- Connects a leg's arm to the rim of a patio table, from underneath. Distances run inward from the rim's inner wall (radius 448.5 mm), sideways from the leg's centre line.
- The rim's ledge, 3.5 mm wide, rests on it.
- Beside the ledge lies the arm's flat end, 37 wide and 3 thick, starting 6.5 mm in, with a captive M6 nut 15.5 mm in. The arm may sit 1.5 mm off either way, in or out.
- Above both is a plastic hood, 59 wide and 25 long, with pilot holes for two 4.2 mm tapping screws, 10.5 mm in and 24.5 mm either side.
- The rim's lower edge is 4.8 mm below the ledge; the part should hide behind it.
- A person leans on the table's edge, 1.5 mm outside the wall, with 250 N. No lasting bend at 1.5 times that.
- Rain and sun. 200,000 a year.

At 200,000 a year a flat steel blank, pierced and cut out in one stroke, is hard to beat. It is S235, 2.5 mm thick, tumbled and powder coated.

The edge load acts 17 mm outside the M6 screw: 4.25 Nm. Across the slot 55.5 mm of width remains, so the stress is 74 MPa, or 110 MPa at 1.5 times the load.

The slot is 11.5 x 6.5 mm and points at the table's middle. A 6 mm screw can move 2.75 mm each way in it, which covers the 1.5 mm of scatter.

The nose follows the rim's wall with a 0.3 mm gap, so the ledge is carried over most of the plate's 62 mm width. That width also leaves 4.2 mm of metal outside the 4.6 mm screw holes, and 3.75 mm remains behind the slot. Both are at least 1.5 thicknesses, which keeps the edges from bulging when pierced.

The part in OpenSCAD (millimetres):

```openscad
// Clamp plate.

$fn = 96;

TOP_R = 450;
RIM_WALL = 1.5;
WALL_R = TOP_R - RIM_WALL;
BOLT_HOLE = 6.5;
ARM_SCREW_AT = 433;
SCREW_HOLE = 4.6;
CLIP_PLAY = 0.3;  // to the rim's wall
SOCKET_L = 25;
SOCKET_CORNER_R = 2;
SCREW_SPOTS = [for (side = [1, -1]) [-10.5, side * 24.5]];  // x from the rim's wall
PLATE_W = 62;
PLATE_T = 2.5;
ADJUST = 2.5;  // each way, in the plate's slot: takes up the scatter of braces, legs and rim

// The plate's outline: x from the rim's wall, which the nose follows.
module socket_outline(width) {
    intersection() {
        translate([-SOCKET_L, -width / 2])
            square([SOCKET_L, width]);
        translate([-WALL_R, 0])
            circle(r = WALL_R - CLIP_PLAY, $fn = 1440);
    }
}

// Its nose carries the rim's ledge, and the arm's flat is screwed down on it through the slot
module plate() {
    linear_extrude(PLATE_T)
        difference() {
            offset(r = SOCKET_CORNER_R)
                offset(delta = -SOCKET_CORNER_R)
                    socket_outline(PLATE_W);

            for (spot = SCREW_SPOTS)
                translate(spot)
                    circle(d = SCREW_HOLE);

            translate([ARM_SCREW_AT - WALL_R, 0])
                hull()
                    for (x = [-ADJUST, ADJUST])
                        translate([x, 0])
                            circle(d = BOLT_HOLE);
        }
}

plate();
```
